Two battery packs hang under a port vehicle in a cradle, and this is the lengthwise member on each side of it. Take positions along the vehicle from the cradle's middle, heights from the ground.

It joins two end members whose inner faces are at ±1,700 mm; they run from 375 to 515 mm high. Six cross bearers rest on top of it, undersides at 455 mm, at ±125, ±895 and ±1,535 mm. A hanger, 100 mm across the vehicle and 60 mm along it, comes down onto its top at the middle. Nothing may hang lower than 350 mm.

The packs press down with 4.5 kN at each of the ±895 bearers and about 2.3 kN at each of the others. Jolts triple that. Spray and salt reach it from below. Yearly need: 80.

The member is straight, loaded from above and welded at both ends, so I use stock box tube sawn square to 3,400 mm. No machining is needed.

The hanger splits the length into two spans of 1,700 mm. With 4.5 kN near the middle of a span and the smaller loads beside it, the bending is about 2.2 kN m at rest and 6.6 in a jolt. A tube 100 wide, 80 high and 8 mm thick has about 55,000 mm³, which makes 120 MPa. S355 bears that with room for the welds.

The 80 mm height fills the space between the cradle's underside at 375 mm and the bearers at 455. The 100 mm width matches the hanger, so its weld lands over both side walls. A closed tube also resists twisting when a pack is slid in from one side.

The part in FreeCAD (millimetres):

```python
"""Cradle side. Drawn along z, which runs lengthwise in the vehicle; x is its width and y its height.
The origin is on the tube's axis at one end, 1,700 mm from the cradle's middle and 415 mm above the ground."""

import FreeCAD as App
import Part
from FreeCAD import Vector

CRADLE_Y = 1800
CRADLE_Z = 375
BEARER_Z = 455
TUBE_W = 100
TUBE_WALL = 8


def rounded_bar(w, h, radius, length):
    """Solid bar along z with rounded corners."""
    bar = Part.makeBox(w, h, length, Vector(-w / 2, -h / 2, 0))
    corners = [e for e in bar.Edges if e.BoundBox.ZLength > length / 2]
    return bar.makeFillet(radius, corners)


def box_tube(w, h, wall, length):
    """Hollow section along z."""
    outer = rounded_bar(w, h, 2 * wall, length)
    inner = rounded_bar(w - 2 * wall, h - 2 * wall, wall, length)
    return outer.cut(inner)


def make_cradle_side():
    return box_tube(TUBE_W, BEARER_Z - CRADLE_Z, TUBE_WALL, 2 * (CRADLE_Y - TUBE_W))


result = make_cradle_side()
Part.show(result)
```
